This is the front frame of a servo motor: it bolts to the machine, holds the stator and front bearing, and carries up to 73 W of heat to the machine; 3,000 are needed a year. Measured rearwards from the mounting face, it needs a 73 mm js8 pilot 2 mm high in front, four 5.5 mm holes on a 69.6 mm square with room behind them for M5 cap heads, a steel bearing liner (41 mm outside, from −2 to 21.5 mm, with a groove 0.7 mm deep at 1.5 to 4.5 mm, radial load 230 N), and a stator stack from 23 to 57 mm, 78.09 mm across (+0.08/−0.01), with a key 4.8 × 1.2 mm at 57.5°. Winding parts reach forward to 9.9 mm. At 55 mm it meets an end bell with an 81 mm bore 4 mm deep, four M4 threads on an 88 mm circle from 32.5°, and a 6 mm dowel at 43.5 mm radius and 237.5°, standing 4 mm forward. Angles run anticlockwise from the right, seen from the rear. Motors sit at 95 mm centres.

Flange and barrel are one A380 die casting, so heat meets no joint between barrel and flange. The liner is cast in, and metal fills its groove.

- The flange is 85.4 mm square and 6.4 mm thick. Behind it the corners are notched to 29.4 mm from the axis, 5.4 mm from each mounting hole's centre, which clears a screw head.
- The stator seat is bored to 78 mm JS6, so the stack is at least 0.07 mm tight. A shoulder at 23 mm stops it.
- Eight drafted flutes keep the wall even. Four pass the M4 screws, one takes the key and one the dowel. At the stack's front a flute is still 5.14 mm wide, enough for the key.
- The front wall is 4.5 mm thick within the pilot. Eight ribs stiffen it round the bearing and stay clear of the winding.
- A spigot 80.97 mm across and 3.5 mm long centres the end bell. It also carries the seat past the stack's end. It is turned to size only after the stack has been shrunk in and has cooled: the stack is 0.07 to 0.18 mm tight, and would spread a finished spigot beyond the bell's 81 mm bore.

The model, in CadQuery:

```python
"""Housing."""

import math
import cadquery as cq

BOLT_SQUARE, BOLT_D = 69.6, 5.5
PILOT_D, PILOT_H = 73, 2
LEAD_IN, EDGE_BREAK = 0.5, 0.3
STOCK, CAST_R = 0.5, 1  # machining stock and fillets of the die castings
SKIN_DRAFT, RIB_DRAFT = 0.5, 3
M4_CLEAR = 4.5
FRAME, FLANGE_R, FLANGE_T, HOUSING_L = 85.4, 5, 6.4, 55
NOTCH, NOTCH_ROOT_R, NOTCH_EDGE_R = 29.4, 4, 2.6  # axis to the walls of the corner notches, and their radii
RUN_OUT = 0.1  # the notches' rounds run out half this far beyond the flats
TIE_CIRCLE = 88
TIE_ANGLE = 32.5
TIE_SINK_D = 9
TIE_SINK = 4.5
KEY_ANGLE = 90 - TIE_ANGLE  # the free flutes, which clock stator and end bell
CORE_D, CORE_DRAFT, FLOOR_Z = 77.4, 1.3, 2.5
FLUTE_W, FLUTE_DRAFT, FLUTE_Z, FREE_FLUTE_Z = 6.4, 1, 7.5, 4
SPIGOT_D, SPIGOT_H, SPIGOT_PLAY = 81, 3.5, 0.03  # centres the end bell, H7/g7, and carries the stator seat past the end of the stack
SPIGOT_Z = HOUSING_L + SPIGOT_H
NOSE_D, NOSE_Z, RIB_T, RIB_Z = 47, 13, 2.5, 9
LINER_D = 41
ANCHOR_D, ANCHOR_W, ANCHOR_Z = 39.6, 3, 1.5  # the groove that the casting fills
STATOR_D = 78
STACK_Z = 23
BELL_L = 22
CAN_Z = HOUSING_L + BELL_L


def turned(*points):
    """A round piece, its half section through (diameter, z) points."""
    section = cq.Workplane("XZ").polyline([(d / 2, z) for d, z in points]).close()
    return section.revolve(360, (0, 0), (0, 1))


def band(outside, bore, z0, z1):
    """A plain ring."""
    return turned((bore, z0), (outside, z0), (outside, z1), (bore, z1))


def lean(depth, angle):
    """How far a side leans in over a depth, by the draft angle."""
    return depth * math.tan(math.radians(angle))


def notched_square(side, notch):
    """The barrel's outline: a square with a notch for a mounting bolt in each corner."""
    return (
        cq.Sketch()
        .rect(side + RUN_OUT, 2 * notch)
        .rect(2 * notch, side + RUN_OUT)
        .clean()
        .vertices("not (>X or <X or >Y or <Y)")
        .fillet(NOTCH_ROOT_R + NOTCH - notch)
        .reset()
        .vertices(">X or <X or >Y or <Y")
        .fillet(NOTCH_EDGE_R - NOTCH + notch)
        .reset()
    )


def housing_casting():
    """The housing as it leaves the die."""
    end, length = SPIGOT_Z + STOCK, HOUSING_L + 2 * STOCK
    floor_d = CORE_D - 2 * lean(end - FLOOR_Z, CORE_DRAFT)
    nose_root = NOSE_D + 2 * lean(NOSE_Z - FLOOR_Z, RIB_DRAFT)

    # the room inside, with its eight ribs
    room = turned((0, NOSE_Z), (NOSE_D, NOSE_Z), (nose_root, FLOOR_Z), (floor_d, FLOOR_Z), (CORE_D, end), (0, end))
    rib_foot = RIB_T / 2 + lean(RIB_Z, RIB_DRAFT)
    rib = (
        cq.Workplane("YZ", origin=(NOSE_D / 2, 0, 0))
        .polyline([(-rib_foot, 0), (rib_foot, 0), (RIB_T / 2, RIB_Z), (-RIB_T / 2, RIB_Z)])
        .close()
        .extrude((CORE_D - NOSE_D) / 2)
    )
    for k in range(8):
        room = room.cut(rib.rotate((0, 0, 0), (0, 0, 1), k * 45))
    room = room.edges().filter(lambda e: e.Center().z < RIB_Z - CAST_R).fillet(CAST_R)

    # barrel and flange
    skin = lean(length, SKIN_DRAFT)
    foot = notched_square(FRAME, NOTCH)
    head = notched_square(FRAME - 2 * skin, NOTCH - skin)
    casting = (
        cq.Workplane("XY")
        .placeSketch(foot, head.moved(cq.Location(cq.Vector(0, 0, length))))
        .loft(ruled=True)
        .translate((0, 0, -STOCK))
        .union(cq.Workplane("XY", origin=(0, 0, -STOCK)).circle(FRAME).extrude(FLANGE_T + STOCK))
    )
    casting = (
        casting.edges()
        .filter(lambda e: abs(e.Center().z - FLANGE_T) < 1e-3 and e.Length() < FRAME)
        .fillet(CAST_R)
    )
    flange = (
        cq.Workplane("XY", origin=(0, 0, -STOCK))
        .placeSketch(cq.Sketch().rect(FRAME, FRAME).vertices().fillet(FLANGE_R).reset())
        .extrude(length + STOCK, taper=SKIN_DRAFT)
    )
    casting = casting.intersect(flange)

    # stock for pilot and spigot
    casting = casting.union(
        cq.Workplane("XY", origin=(0, 0, -PILOT_H - STOCK))
        .circle(SPIGOT_D / 2 + STOCK)
        .extrude(end + PILOT_H + STOCK)
    ).cut(room)

    # eight flutes keep the wall even; four of them pass the tie screws
    for first, floor in ((TIE_ANGLE, FLUTE_Z), (KEY_ANGLE, FREE_FLUTE_Z)):
        narrowing = 2 * lean(end - floor, FLUTE_DRAFT)
        flute = (
            cq.Workplane("XY", origin=(TIE_CIRCLE / 2 - FLUTE_W, 0, floor))
            .slot2D(3 * FLUTE_W - narrowing, FLUTE_W - narrowing)
            .workplane(offset=end - floor)
            .slot2D(3 * FLUTE_W, FLUTE_W)
            .loft(ruled=True)
        )
        for k in range(4):
            casting = casting.cut(flute.rotate((0, 0, 0), (0, 0, 1), first + k * 90))

    # the liner's place
    casting = casting.cut(
        cq.Workplane("XY", origin=(0, 0, -PILOT_H - STOCK))
        .circle(LINER_D / 2)
        .extrude(NOSE_Z + PILOT_H + STOCK)
    )
    return casting.union(band(LINER_D, ANCHOR_D, ANCHOR_Z, ANCHOR_Z + ANCHOR_W))


spigot = SPIGOT_D - SPIGOT_PLAY
housing = housing_casting()

# mounting face and pilot, which are masked against the paint
housing = housing.cut(
    turned((0, -PILOT_H), (PILOT_D - 2 * EDGE_BREAK, -PILOT_H), (PILOT_D, -PILOT_H + EDGE_BREAK), (PILOT_D, 0),
           (2 * FRAME, 0), (2 * FRAME, -2 * PILOT_H), (0, -2 * PILOT_H))
)

# stator seat with its lead-in, spigot and rear face
housing = housing.cut(
    turned((0, STACK_Z), (STATOR_D, STACK_Z), (STATOR_D, SPIGOT_Z - LEAD_IN), (STATOR_D + 2 * LEAD_IN, SPIGOT_Z),
           (spigot - 2 * EDGE_BREAK, SPIGOT_Z), (spigot, SPIGOT_Z - EDGE_BREAK), (spigot, HOUSING_L),
           (2 * FRAME, HOUSING_L), (2 * FRAME, CAN_Z), (0, CAN_Z))
)

# mounting bolts
housing = housing.cut(
    cq.Workplane("XY").rarray(BOLT_SQUARE, BOLT_SQUARE, 2, 2).circle(BOLT_D / 2).extrude(HOUSING_L)
)

# tie screws, their heads sunk into the mounting face
ties = cq.Workplane("XY").polarArray(TIE_CIRCLE / 2, TIE_ANGLE, 360, 4)
housing = housing.cut(ties.circle(TIE_SINK_D / 2).extrude(TIE_SINK, combine=False))
ties = cq.Workplane("XY").polarArray(TIE_CIRCLE / 2, TIE_ANGLE, 360, 4)
housing = housing.cut(ties.circle(M4_CLEAR / 2).extrude(FLUTE_Z + 1, combine=False))

result = housing
```
